Background: on the rear end of a wrist motor's shaft, one part has to carry the brake rings, a magnet ring and a small bearing. Distances run backward from the rear face of the shaft bearing's inner ring (15 mm bore).
- Shaft end: 14.54 mm diameter, 6.5 mm long, bored 12 mm. The part also clamps the inner ring against the shaft's shoulder.
- Two steel brake rings, 2.5 mm wide, at 2.8 and 6.0 mm. Their conical bores widen toward each other, from 22 to about 23 mm, by 1 mm in 3 mm. The cones run in MoS2 paste. Springs draw them together with 51 N; they must slip at about 0.56 N m and not jam.
- Bearing 10 × 15 × 4 mm, from 7.5 to 11.5 mm, round a tube that passes through.
- Magnet ring 20 × 33.5 × 1.5 mm, its rear face at 14.1 mm.
- 3000 rpm, 450 a year.

Six neighbours share one axis within 14.1 mm of length, so I make a single turned part, in two set-ups. 42CrMo4 suits the sliding cones and the press fit.

The outside carries a double cone with a 23 mm ridge, falling to 22 mm on both sides. Its half angle is 9.5°. With a friction of 0.08 the slip is 2 × 0.08 × 51.2 N × 11.2 mm / sin 9.5° = 0.56 N m. The tangent, 0.167, is twice the friction, so the rings do not wedge fast.

The bore is 14.5 mm, 0.04 mm under the shaft. In front a 17.5 mm nose reaches the bearing's inner ring and stays clear of the outer one. Behind the shaft a 15.03 mm seat takes the small bearing, which is bonded in. The magnet ring is bonded on a 19.94 mm collar and backs onto the 21.6 mm body, which sets its distance to the sensor.

The part in CadQuery (millimetres):

```python
"""Small brake hub. z points forward, and the rear face of the shaft bearing's inner ring lies at z = -1."""

import cadquery as cq

BOND = 0.06
SPACER = 2
MAGNET = (20, 33.5, 1.5)
SENSOR_GAP = 1.4

shaft_bore, hub_bore = 12, 14.5
rear_bearing, tube_bearing = ("6802", 15, 24, 5), ("6700", 10, 15, 4)
plate_floor, cone, cone_ring = 3, (22, 23), 2.5
star_gap, support = 2.5, 2.5

peak = -plate_floor - cone_ring - 1  # ridge of the double cone
star_back = peak - 0.5 - cone_ring
cone_front = 2 * peak - star_back
plate_back = star_back - star_gap
support_back = plate_back - support
shaft_end = peak - 1
tube_seat = shaft_end - 1
encoder_at = support_back - SPACER
motor_ring_at = encoder_at + SENSOR_GAP

# The motor's magnet ring lies on a collar of the small hub.
_, _, outer, wide = tube_bearing
body, nose = cone[0] - 0.4, rear_bearing[1] + 2.5
back, seat = motor_ring_at, motor_ring_at + MAGNET[2]
collar = MAGNET[0] - BOND
edge = 0.3  # lead-in chamfer

# outlines of (diameter, z)
outside = [
    (collar - 0.6, back), (collar, back + 0.3), (collar, seat),
    (body, seat), (body, star_back - 0.2),
    (cone[0], star_back), (cone[1], peak), (cone[0], cone_front),
    (nose, cone_front), (nose, -1.3), (nose - 0.6, -1),
]

mouth, bearing_seat, shoulder = outer + 2, outer + BOND / 2, shaft_bore + 1.5
bearing_back = tube_seat - wide
inside = [
    (mouth + 2 * edge, back), (mouth, back + edge), (mouth, bearing_back),
    (bearing_seat + 2 * edge, bearing_back), (bearing_seat, bearing_back + edge), (bearing_seat, tube_seat),
    (shoulder + 2 * edge, tube_seat), (shoulder, tube_seat + edge), (shoulder, shaft_end - 0.2),
    (hub_bore, shaft_end - 0.2), (hub_bore, -1 - edge), (hub_bore + 2 * edge, -1),
]

result = (
    cq.Workplane("XZ")
    .polyline([(d / 2, z) for d, z in outside + inside[::-1]])
    .close()
    .revolve(360, (0, 0, 0), (0, 1, 0))
)
```
